This jaw grips one face of a door for a lock-cutting jig, and it holds the left end of a 12 mm guide rod that runs along the door's edge and has an M6 thread in its end. Taking the clamp screw's axis as datum, the rod's axis is 27 mm above and 10 mm behind the jaw's door face, and a 25 x 43 x 2 mm rubber pad is centred 31.5 mm below; the screw has a 12 mm plain shank, a knob hub about 20 mm across presses round it from behind with 600 N, and an 18 mm spring pushes on the door side. The shank must keep the jaw square against the 19 N m this makes, and we need 5,000 a year, plus 5,000 for the rod's right end, where the rod enters from the other side.

The pad pushes 31.5 mm below the screw, so the screw's guide matters most. I add a 9 mm boss behind the 20 mm thick jaw. Less the 1.5 mm spring seat, that leaves 27.5 mm of 12.1 mm reamed hole, and free tilt is 0.1 / 27.5, or 0.21 degrees. The moment presses on the hole with about 12 MPa, which aluminium carries easily.

At 10,000 castings a year I die-cast it in A380 and paint it. The casting is symmetrical, so one die serves both ends of the rod; only the 12.03 mm rod seat is bored from one side or the other, and the opposite end faced. The seat is 22.7 mm deep on its axis and leaves a 4.5 mm floor for an M6 screw to pull against.

The die opens front to back, and parallel sides would drag in it. So the jaw's two sides have 1.5 degrees of draft, which narrows it by 0.5 mm a side at the back and leaves the pockets' outer walls 1.7 mm thick at their thinnest. The M6 screw's 20 mm washer would sit askew on that slope, so the outer end is faced flat under it, 21 mm across; the draft and this facing together take the floor from 5 mm to 4.5 mm.

The back tapers to 8 mm at the tip, where the bending is least. Two pockets leave a 4 mm skin behind the pad with a rib between, and small cores lighten the corners round the screw and the neck under the rod, so the walls there stay fairly even. The head is cast solid, 20 mm thick, so pores may open in the bored rod seat.

The part in CadQuery (millimetres):

```python
"""Left knob jaw. z = 0 is its tip and y = 0 the rod's axis; the clamp screw's axis, the brief's datum, lies at z = 56."""

from math import radians, tan
import cadquery as cq

ROD_D = 12
ROD_Z = 83
PLAY = 0.03  # the rod is stock h6 shafting, so its reamed seat is this much over
DRAFT = 1.5
CORE_DRAFT = 2.5
M6_CLEAR = 6.6
JAW_W, JAW_T, JAW_TIP, JAW_KNEE, JAW_EDGE = 28, 20, 8, 45, 1
SEAT_FLOOR = 5  # behind the rod's end, before draft and facing take 0.5 off
FLAT_D = 21  # faced for the 20 mm washer of the rod's screw
POCKET_W, POCKET_H, POCKET_Z, POCKET_PITCH, JAW_SKIN = 9.2, 39, 22.5, 13, 4  # ribbed back
CORE_W, CORE_H, CORE_Z = 20, 4, 71.5  # pocket under the rod
CORNER_PITCH, CORNER_D, CORNER_L = 18, 4.6, 13  # four cored holes on a square round the screw
SCREW_Z, BOSS_D, BOSS_H = 56, 19, 9
SCREW_HOLE = 12.1  # reamed through boss and jaw: the screw's plain shank keeps the jaw square
SPRING_SEAT_D, SPRING_SEAT = 19, 1.5


def cored(width, height, floor, depth):
    """A pocket that widens from its rounded floor."""
    outline = cq.Sketch().rect(width, height).vertices().fillet(1.2)
    return (
        cq.Workplane(floor)
        .placeSketch(outline)
        .extrude(depth, taper=-CORE_DRAFT)
        .faces(cq.selectors.DirectionMinMaxSelector(floor.zDir, False))
        .edges()
        .fillet(0.8)
    )


def jaw_blank():
    """The jaw before its boss, small cores and bores. The pad's face is +y, the rod lies along x, and the ribbed back tapers to the tip."""
    face = JAW_T / 2
    edge = [(JAW_W / 2 + (y - face) * tan(radians(DRAFT)), y) for y in (-JAW_T, JAW_T)]
    plan = (  # the sides' draft, from the pad's face to the back
        cq.Workplane("XY", origin=(0, 0, -1))
        .polyline(edge + [(-x, y) for x, y in reversed(edge)])
        .close()
        .extrude(ROD_Z + JAW_T)
    )
    jaw = (
        cq.Workplane("YZ", origin=(-JAW_W, 0, 0))
        .moveTo(face, 0)
        .lineTo(face, ROD_Z)
        .threePointArc((0, ROD_Z + face), (-face, ROD_Z))
        .lineTo(-face, JAW_KNEE)
        .lineTo(face - JAW_TIP, JAW_TIP * tan(radians(CORE_DRAFT)))
        .close()
        .extrude(2 * JAW_W)
        .intersect(plan)
        .edges(-cq.selectors.BoxSelector((-1, -JAW_T, ROD_Z - 1), (1, JAW_T, ROD_Z + 1)))  # all but the seams where the round head begins
        .fillet(JAW_EDGE)
    )
    for s in (-1, 1):
        floor = cq.Plane.named("XZ", origin=(s * POCKET_PITCH / 2, face - JAW_SKIN, POCKET_Z))
        jaw = jaw.cut(cored(POCKET_W, POCKET_H, floor, JAW_T))
    spring_seat = (
        cq.Workplane("XZ", origin=(0, face, SCREW_Z))
        .circle(SPRING_SEAT_D / 2 + SPRING_SEAT * tan(radians(CORE_DRAFT)))
        .extrude(SPRING_SEAT, taper=CORE_DRAFT)
    )
    return jaw.cut(spring_seat)


def rod_seat(side, floor):
    """The rod's blind seat, open toward x = side, the hole for its screw, and the flat under the screw's washer."""
    mouth = cq.Workplane("YZ", origin=(side * JAW_W / 2, 0, ROD_Z))
    seat = mouth.circle((ROD_D + PLAY) / 2).extrude(-side * (JAW_W - floor))
    outer_end = cq.Workplane("YZ", origin=(-side * JAW_W / 2, 0, ROD_Z))
    flat = outer_end.circle(FLAT_D / 2).extrude(side * JAW_T * tan(radians(DRAFT)))
    return seat.union(mouth.circle(M6_CLEAR / 2).extrude(-side * JAW_W)).union(flat)


def neck_pocket():
    """Cores the neck under the rod from the pad's face."""
    floor = cq.Plane(origin=(0, JAW_SKIN - JAW_T / 2, CORE_Z), xDir=(1, 0, 0), normal=(0, 1, 0))
    return cored(CORE_W, CORE_H, floor, JAW_T - JAW_SKIN)


def corner_cores():
    """Core the thick corners round the screw from the pad's face."""
    return (
        cq.Workplane("XZ", origin=(0, JAW_T / 2, SCREW_Z))
        .rarray(CORNER_PITCH, CORNER_PITCH, 2, 2)
        .circle(CORNER_D / 2)
        .extrude(CORNER_L, taper=CORE_DRAFT)
        .faces("<Y")
        .edges()
        .fillet(0.8)
    )


def screw_way(d):
    """The reamed hole for the clamp screw."""
    return cq.Workplane("XZ", origin=(0, JAW_T / 2, SCREW_Z)).circle(d / 2).extrude(JAW_T + BOSS_H)


def knob_jaw_blank():
    """Both knob jaws are this one casting, with the rod's seat cut from either side."""
    boss = (
        cq.Workplane("XZ", origin=(0, -JAW_T / 2, SCREW_Z))
        .circle(BOSS_D / 2)
        .extrude(BOSS_H, taper=DRAFT)
    )
    return (
        jaw_blank()
        .union(boss)
        .edges(cq.selectors.NearestToPointSelector((0, -JAW_T / 2, SCREW_Z)))  # root of the boss
        .fillet(0.9)
        .cut(neck_pocket())
        .cut(corner_cores())
    )


side = 1

result = knob_jaw_blank().cut(screw_way(SCREW_HOLE)).cut(rod_seat(side, SEAT_FLOOR))
```
